At the front of a small wooden car's cab, the two side walls need a cross-member that keeps them apart and rests on the car's frame. The walls are 5 mm thick with inner faces 50 mm apart. In the bottom edge of each is a notch 5.2 mm long and 5 mm high. The frame's top face is level with the walls' bottom edges; it is 12 mm wide here and ends at the middle of the notches' length. When a hand presses on the roof, each wall puts about 3.6 N on the bar. The car is used indoors, and 60 bars are needed a year.

A strip of 5 mm plywood, laser cut and set on edge, fills the notches with 0.2 mm to spare along the car. It is 60 mm long, so its ends finish level with the outside of the cab.

The ends are 5 mm high to suit the notches. Over the 50 mm between the walls the bar is 6 mm high. The extra 1 mm makes a shoulder at each end that stops against the wall's inner face and sets the spacing while the glue dries.

The bar simply rests on the frame, with half its thickness supported. Each wall's 3.6 N acts 21.5 mm outside the frame's edge, which gives 77 N mm. On a section 5 mm thick and 6 mm high that is 2.6 MPa.

The part in build123d (millimetres):

```python
"""Nose bar, drawn flat as it is cut: x runs across the car, y up from the frame's top face, z along the car."""

from build123d import *

ply = 5
cab_width = 60
cab_inside = cab_width - 2 * ply
nose_bar_shoulder = 1


def span(x0, x1, y0, y1):
    """A rectangle between its edges."""
    with BuildSketch(mode=Mode.PRIVATE) as sketch:
        with Locations(((x0 + x1) / 2, (y0 + y1) / 2)):
            Rectangle(abs(x1 - x0), abs(y1 - y0))
    return sketch.sketch


with BuildPart() as bar:
    with BuildSketch():
        add(span(-cab_width / 2, cab_width / 2, 0, ply))
        add(span(-cab_inside / 2, cab_inside / 2, 0, ply + nose_bar_shoulder))
    extrude(amount=ply)

result = bar.part
```
